Six motor looms and one sensor lead enter the backpack of a walking exoskeleton low at its sides and rise to the electronics. They are tugged with every step, and the plugs on the motor drivers must not feel it. This part holds the cables where they pass the lower edge of the tray that carries the drivers.

Measured from the tray's face, its lower edge and its middle:
- the looms, 7 mm in diameter, run 55 mm off the face at 14.5, 43.5 and 72.5 mm to each side;
- the lead, 3 mm in diameter, runs at the same distance, 88 mm to the wearer's left;
- M3 threads lie 6 mm above the edge, at the middle and 58 mm to each side;
- the drivers begin 14 mm above the edge.

A single loom must come out without disturbing the others or needing a tool. Weight counts, since the child carries it. Five a year.

Seven cables in line, well off the tray, suggest an upright wall with open eyes along its top. It is 4 mm thick, 186 mm wide and 62 mm high.

Each eye is 5% smaller than its cable, 6.65 mm for a loom and 2.85 for the lead, and is meant to grip the sleeve. The mouth above is three quarters of the cable's diameter: a loom is pressed in by hand and pulled out alone. The wall is too stout to spring there, so the loom itself must flatten, from 7 mm to 5.25.

That grip alone can't be trusted to keep a tug from the plugs. The squeeze is only 0.35 mm on a loom and 0.15 on the lead, and powder printing strays by some 0.3 mm: the lead's eye may come out at 3.15 mm and hold nothing. Each cable therefore needs a collar of glue-lined shrink tube, 8 mm long, against the wall's upper side: 9 mm across on a loom, 5 on the lead. It can't be drawn through the eye, and lifts out with its cable. The collars belong to the cables and are asked of their designer, each set to meet the wall before the cable above it draws tight. The wall is flat round every eye to take them, and they end 6 mm below the drivers.

A tug acts 55 mm above the screws, so the wall needs bracing. Three ribs, 12 mm wide, slope from 47 mm up the wall down to a 4.5 mm foot. They reach only 12 mm up the tray and stay clear of the drivers. A 7 mm bore through each rib lets the screw's head down to its foot.

Two windows, 42 × 36 mm, take out idle material between the ribs. PA12 powder printing makes ribs, bores and open eyes in one piece without a mould.

CAD program (build123d, mm):

```python
"""Loom comb. Holds the leads below the drivers, to keep a tug from their plugs.

x runs up the tray, whose lower edge lies at x = 137; y runs from its middle toward the wearer's left;
z runs off the tray, whose face lies at z = 2. The wall stands just below the edge, and the feet on the face.
A collar on each cable, 9 across on a loom and 5 on the lead, bears on the wall's upper side and takes the tug.
"""

from build123d import *

def both(*values):
    return [v * s for v in values for s in (1, -1)]


CLEAR = {3: 3.4, 4: 4.5, 5: 5.5}
LOOM_D, LEAD_D = 7, 3
EYE_GRIP, EYE_MOUTH = 0.95, 0.75  # of a cable's diameter: it is pressed in through the mouth, and the eye grips its sleeve
CHEST_BACK = 84
POST_T = 6
SPACER_T = 6
PACK_FRONT = CHEST_BACK + POST_T
TRAY_T = 2
TRAY_X = PACK_FRONT + SPACER_T  # on spacers that pass through the bag
TRAY_TOP = TRAY_X + TRAY_T
DRIVER = (50, 24, 48)
DRIVERS_Y = dict(ankle=14.5, knee=43.5, hip=72.5)
DRIVER_PLUG = (10, 16, 21)
COMB_X, COMB_Z, COMB_FOOT, SENSOR_LEAD_Y = TRAY_TOP + DRIVER[0] + DRIVER_PLUG[0] / 2, (133, 137), (12, 12, 4.5), -88
COMB_SCREWS = [(COMB_Z[1] + COMB_FOOT[0] / 2, y) for y in (-58, 0, 58)]


def circles(places, diameter, z=0.0):
    with BuildSketch(Plane.XY.offset(z)) as spots:
        with Locations(*places):
            Circle(diameter / 2)
    return spots.sketch


def open_eye(diameter, depth):
    """The cut for a cable, with its mouth toward +y."""
    with BuildSketch() as cut:
        Circle(EYE_GRIP * diameter / 2)
        Rectangle(EYE_MOUTH * diameter, depth, align=(Align.CENTER, Align.MIN))
    return cut.sketch


eyes_z, (length, width, floor) = COMB_X - TRAY_X, COMB_FOOT
with BuildPart() as comb:
    with BuildSketch(Plane.YZ.offset(COMB_Z[0])):
        with Locations((0, TRAY_T)):
            RectangleRounded(10 - 2 * SENSOR_LEAD_Y, eyes_z + LOOM_D - TRAY_T, 3, align=(Align.CENTER, Align.MIN))
        with Locations(*((y, eyes_z / 2 - 2) for y in both(COMB_SCREWS[2][1] / 2))):
            RectangleRounded(42, 36, 5, mode=Mode.SUBTRACT)
        with Locations(*((y, eyes_z) for y in both(*DRIVERS_Y.values()))):
            add(open_eye(LOOM_D, LOOM_D), mode=Mode.SUBTRACT)
        with Locations((-SENSOR_LEAD_Y, eyes_z)):
            add(open_eye(LEAD_D, LOOM_D), mode=Mode.SUBTRACT)
    extrude(amount=COMB_Z[1] - COMB_Z[0])
    with BuildSketch(*(Plane.XZ.offset(y) for _, y in COMB_SCREWS)):  # feet
        with Locations((COMB_Z[1], TRAY_T)):
            Polygon((0, 0), (length, 0), (length, floor), (0, eyes_z - 10), align=None)
    extrude(amount=width / 2, both=True)
    extrude(circles(COMB_SCREWS, CLEAR[3], TRAY_T), amount=floor, mode=Mode.SUBTRACT)
    extrude(circles(COMB_SCREWS, 7, TRAY_T + floor), amount=eyes_z, mode=Mode.SUBTRACT)

result = comb.part
```
